To zero the base axis of a robot, a fitter lowers a 3 mm gauge blade into a slot in the fixed base and slides it inward into a mark on the turning part; this piece is the upper mark, and it must hold the blade upright. It stands on a 6 mm steel tab with two 4.5 mm holes for M4 screws from below, 11 mm apart along the direction of turning. Taking the point midway between the holes as datum, the tab's own 3 mm slot begins 2.5 mm outward, a round housing stands 7 mm inward, and the turret overhangs 35 mm above. It carries no load but sees dust and knocks, and 300 are needed yearly.

The blade needs a straight guide that keeps its edges, so I use C45 steel, sawn from bright bar, faced, milled, tapped and blackened.

The block is 10 × 20 mm in plan and 26 mm tall. Its back stays 2 mm clear of the housing, and its top 9 mm below the turret. A notch 3 mm wide and 2.5 mm deep runs 12 mm up the outer face from the foot, in line with the slot in the tab. That length keeps the blade upright, and the open side lets the fitter slide it in and see it.

Two blind M4 threads, 8 mm deep, take the screws from below, so nothing on top can be loosened by mistake. At least 3 mm of steel remains between each thread and the notch.

The model, in FreeCAD:

```python
"""J1 zero block."""

import FreeCAD as App
import Part
from FreeCAD import Vector

X, Y, Z = Vector(1, 0, 0), Vector(0, 1, 0), Vector(0, 0, 1)
PITCH = {3: 0.5, 4: 0.7, 5: 0.8, 6: 1, 8: 1.25, 10: 1.5, 16: 2, 30: 1, 34: 1}
TAP_DRILL = {3: 2.5, 4: 3.3, 5: 4.2, 6: 5, 8: 6.8, 10: 8.5}
NOTCH_W = 3

ZERO_BLOCK = (10, 20, 26)
ZERO_BOLTS = [(0, -5.5), (0, 5.5)], 4, 8  # points, screw, thread depth
ZERO_NOTCH = 4, 4, 12  # start, length, depth; in the zero block, and in the tab of the screw ring under it


def drill(piece, points, d, depth):
    """Cuts a hole pattern; threads are plain, at their major diameter."""
    drilled = depth + 3 * PITCH[d]
    for x, y in points:
        thread = Part.makeCylinder(d / 2, depth + 1, Vector(x, y, -1))
        pilot = Part.makeCylinder(TAP_DRILL[d] / 2, drilled + 1, Vector(x, y, -1))
        piece = piece.cut(thread.fuse(pilot))
    return piece


def notch(piece, at, length, depth):
    """A zero mark that takes a gauge blade: it runs along x."""
    slot = long_hole(length, NOTCH_W, at)
    slot.translate(-Z)
    return piece.cut(slot.extrude(Z * (depth + 1)))


def long_hole(length, width, at=0):
    """A slot along x, its end centres from at to at + length."""
    a, b, r = X * at, X * (at + length), Y * (width / 2)
    return Part.Face(Part.Wire([
        Part.LineSegment(a - r, b - r).toShape(),
        Part.Arc(b - r, b + X * (width / 2), b + r).toShape(),
        Part.LineSegment(b + r, a + r).toShape(),
        Part.Arc(a + r, a - X * (width / 2), a - r).toShape(),
    ]))


def block(size, radius):
    """A block with round corners, centred on z."""
    w, h, t = size
    box = Part.makeBox(w, h, t, Vector(-w / 2, -h / 2, 0))
    corners = [e for e in box.Edges if e.BoundBox.ZLength > t / 2]
    return box.makeFillet(radius, corners)


piece = block(ZERO_BLOCK, 2)
piece = drill(piece, *ZERO_BOLTS)
piece = notch(piece, *ZERO_NOTCH)

result = piece.removeSplitter()
Part.show(result)
```
